A gearmotor behind a plate turns a cam that lifts a measuring head, half a turn at a time at 15 rpm, a few times a day. This shaft joins motor and cam.

All distances run forward from the plate's front face:
- The motor's shaft, 4 mm with a flat 1.5 from its axis, stands out by 8.
- An acetal block carries the new shaft in 8 mm reamed bores, from 12 to 24 and from 40 to 49. Between plate and block there is a gap 12 long and 20 wide.
- The cam (8 mm bore, 14 wide) sits at 32. It is dropped in between the bores before the shaft, and driven through an M4 set screw.
- The head loads the cam with 60 N. The motor gives 0.4 N m, and 0.9 stalled.
- Damp air, with water close by. 40 a year.

The motor's own shaft is far too short to reach the cam, so this one carries a socket at one end and runs in both bores. It is turned from 316, which won't rust beside a wet cell and runs well in acetal.

The shaft is 7.94 mm, for 0.06 of play, and 50 long, so it passes through both bearings. Between them 60 N makes about 400 N mm, some 9 MPa where the cam's flat thins it. The bores set the diameter, not the load.

At the motor's end a hub 14 across and 10 long fits the gap. Its 4 mm socket is 9 deep, and the 5 mm of wall beside it holds an M3 set screw against the motor's flat. Since the hub can't pass the bore, the shaft goes in from the plate's side, through the waiting cam. A flat 10 long is milled where the cam's screw lands, so the screw drives positively and its burr can't score the bearing on removal.

The model, in CadQuery:

```python
"""Camshaft. The origin is on the hub's open end, 0.5 in front of the plate's front face; z runs forward."""

from math import radians, tan
import cadquery as cq

BREAK = 0.5  # lead-in chamfers, and also the gap between plate and hub
TAPE_D = 32  # from the plate's front face to the cam's middle
CAMSHAFT_D, CAMSHAFT_L, CAMSHAFT_HUB, CAMSHAFT_FLAT = 8, 50, (14, 10), 3.2
RUN = 0.06  # play of a running fit, taken off the shaft
MOTOR_SHAFT = 4
GRUB_AT = 4


def point_of(d):
    """Length of a 118 degree drill point."""
    return d / 2 / tan(radians(59))


def drilled(d, depth):
    """A blind hole up the z axis that ends in the drill's point."""
    return (
        cq.Workplane("XZ")
        .polyline([(0, 0), (d / 2, 0), (d / 2, depth), (0, depth + point_of(d))])
        .close()
        .revolve(360, (0, 0, 0), (0, 1, 0))
    )


r, hub_r, hub_l = (CAMSHAFT_D - RUN) / 2, CAMSHAFT_HUB[0] / 2, CAMSHAFT_HUB[1]

part = (
    cq.Workplane("XY")
    .circle(hub_r)
    .extrude(hub_l)
    .faces(">Z")
    .workplane()
    .circle(r)
    .extrude(CAMSHAFT_L - hub_l)
    .faces("<Z or >Z")
    .edges()
    .chamfer(BREAK)
)

grub = cq.Workplane("XZ").center(0, GRUB_AT).circle(3 / 2).extrude(-(hub_r + 1))
flat = (
    cq.Workplane("XY", origin=(0, -CAMSHAFT_FLAT, TAPE_D - BREAK))
    .box(CAMSHAFT_D, 2, 10, centered=(True, False, True))
    .translate((0, -2, 0))
)

result = part.cut(drilled(MOTOR_SHAFT, hub_l - 1)).cut(grub).cut(flat)
```
